Our underwater robot is slightly heavy at its lower front edge. Please design a buoyancy piece for that spot, giving at least 6.5 N of net lift in fresh water, at 20 m depth and at a proof pressure of 3 bar.

It stands on a horizontal frame rail, 20 x 20 mm, with a slot along the top that takes M5 nuts anywhere. Datum: the rail's front top edge, at its middle. The slot runs 10 mm behind that edge. Swivelling wheels pass at either end, so stay within 215 mm of the middle. Above the rail there is 70 mm of free height, fastenings included, and 80 mm of depth counted back from the front edge. Nothing may stand forward of the rail.

Two robots a year, one piece each.

A hollow float would need seams that can leak. A solid block of rigid closed-cell foam, 150 kg/m³, cannot flood, and at two a year it is simply sawn and drilled.

Each litre lifts 0.85 x 9.81 = 8.3 N net. A block of 370 x 50 x 50 mm holds 0.92 litres and lifts 7.7 N. Its ends are 185 mm from the middle, clear of the wheels.

The front face is flush with the rail, so the block overhangs the rail by 30 mm at the back. The lift then acts 15 mm behind the slot, a moment of only 0.12 N m.

Two 6 mm holes, 300 mm apart and 10 mm behind the front face, sit over the slot. Long M5 screws go right through, with large washers to spread their pressure on the soft foam. Washer and head bring the height to 56 mm. The block is painted black.

CAD program (FreeCAD, mm):

```python
"""Front float. The origin is the middle of its underside, 25 mm behind the rail's front top edge; y points to the back, z up."""

import FreeCAD as App
import Part
from FreeCAD import Vector

BAR = 20  # slotted profile 20 x 20, slot 6, for M5 hammer nuts
HALF = BAR / 2
FRONT_Y = HALF
FLOAT_T = 50
FRONT_FLOAT = (370, 50, FLOAT_T)
FLOAT_HOLE, FRONT_FLOAT_BOLT = 6, 150

size = FRONT_FLOAT
bolts = [(s * FRONT_FLOAT_BOLT, FRONT_Y - FRONT_FLOAT[1] / 2) for s in (-1, 1)]

block = Part.makeBox(*size, Vector(-size[0] / 2, -size[1] / 2, 0))
for x, y in bolts:
    block = block.cut(Part.makeCylinder(FLOAT_HOLE / 2, FLOAT_T + 2, Vector(x, y, -1)))

result = block
Part.show(result)
```
